Hold a drive gearmotor in the left outer rail of a 1.5 kg robot. The rail's bore already takes the sideways tooth force; your part holds the gearbox endwise and takes its torque, 0.5 N m at peak.

Coordinates are y (back from the front lip) and z (up from the floor).

- Gearbox axis at (72, 19.5). The gearbox is 22 across, in a bore of 22.05. Its face lies 2.0 inside the rail's outer face, with a pilot 8 across and 1.5 high, and four M2 threads, 5 deep, on a 16 mm circle at 45°.
- The rail is 9.5 thick with its top at z 47. It can be recessed to any outline, but nothing except screw heads may stand proud of it: belt and gears run just outside.
- M4 threads in the rail at (49, 41.5) and (84, 39.5).
- A hole for the lid's insert comes down from the rail's top at y 62, to z 39. Don't cut into it.

Quantity: 2 a year. The robot takes hard knocks.

The gearbox's face fixes the thickness at 2.0 if the plate is to lie flush. Polycarbonate sheet of that gauge is tough under knocks, and a flat outline can be routed without tooling.

The torque is small once spread out. On the M2 screws it is 0.5 N m / (4 × 8 mm) = 16 N each. The two M4 screws stand 32 and 23 mm from the axis and would carry about 9 N each, even without help from the recess's edges.

The outline is a 24 mm wide body round the gearbox with an ear to each M4 thread. Between the ears the top edge dips to z 38.5, because a straight edge would take the recess into the lid's insert hole. Corners are rounded, so that a router can cut the matching recess.

The pilot hole is 8.1 and centres the plate on the gearbox, which the rail's closer bore locates. The M2 holes are 2.2 and the M4 holes 4.3, so that all six screws go in without fitting.

CAD program (build123d, mm):

```python
"""Left motor plate. x runs back from the front lip, y up from the floor, and z outward from the gearbox's face."""

from math import cos, radians, sin
from build123d import *

M2_CLEAR = 2.2
M4_CLEAR = 4.3
FRONT_AXLE = (46, 19.5)
WHEEL_MODULE = 1
WHEEL_TEETH = 32
DRIVE_TEETH = 20
DRIVE_AXIS = (FRONT_AXLE[0] + WHEEL_MODULE * (WHEEL_TEETH + DRIVE_TEETH) / 2, FRONT_AXLE[1])
GEARBOX_D = 22
GEARBOX_PILOT_D = 8
GEARBOX_PCD = 16
PILOT_HOLE = GEARBOX_PILOT_D + 0.1
PLATE_T, PLATE_SCREWS, PLATE_LOBE_R, PLATE_DIP = 2, [(49, 41.5), (84, 39.5)], 4, 38.5


def polar(r, angle, centre=(0, 0)):
    return centre[0] + r * cos(radians(angle)), centre[1] + r * sin(radians(angle))


def rounded(corners, radius=0):
    """A polygon. A third number at a corner is its own radius."""
    with BuildSketch() as s:
        Polygon(*[c[:2] for c in corners], align=None)
        for c in corners:
            if r := (c[2] if len(c) > 2 else radius):
                fillet(s.vertices().sort_by_distance((*c[:2], 0))[0], r)
    return s.sketch


GEARBOX_SCREWS = [polar(GEARBOX_PCD / 2, 45 + 90 * k) for k in range(4)]


def shifted(spots, by):
    return [(u + by[0], v + by[1]) for u, v in spots]


def handed(part, side, plane):
    if side > 0:
        return part
    with BuildPart() as p:
        add(part)
        mirror(about=plane, mode=Mode.REPLACE)
    return p.part


def motor_plate_outline(grow=0):
    (y0, z0), (y1, z1), (y, z), r, low = *PLATE_SCREWS, DRIVE_AXIS, PLATE_LOBE_R, GEARBOX_D / 2 + 1
    with BuildSketch() as s:
        add(rounded([(y0 - r, z0 + r, 3.5), (y0 - r, z0 - r - 2, 3), (y - low, z + 8, 6), (y - low, z - low, 10), (y + low, z - low, 10), (y + low, z1 - 2 * r, 6),
                     (y1 + r, z1 - r, 3), (y1 + r, z1 + r, 3.5), (y1 - r, z1 + r, 3), (y1 - 3 * r, PLATE_DIP, 10), (y0 + 2.5 * r, PLATE_DIP, 6), (y0 + r, z0 + r, 3)]))
        if grow:
            offset(amount=grow)
    return s.sketch


side = 1

with BuildPart() as p:
    extrude(motor_plate_outline(), PLATE_T)
    with Locations((0, 0, PLATE_T)):
        with Locations(*PLATE_SCREWS):
            Hole(M4_CLEAR / 2)
        with Locations(DRIVE_AXIS):
            Hole(PILOT_HOLE / 2)
        with Locations(*shifted(GEARBOX_SCREWS, DRIVE_AXIS)):
            Hole(M2_CLEAR / 2)

result = handed(p.part, side, Plane.XY)
```
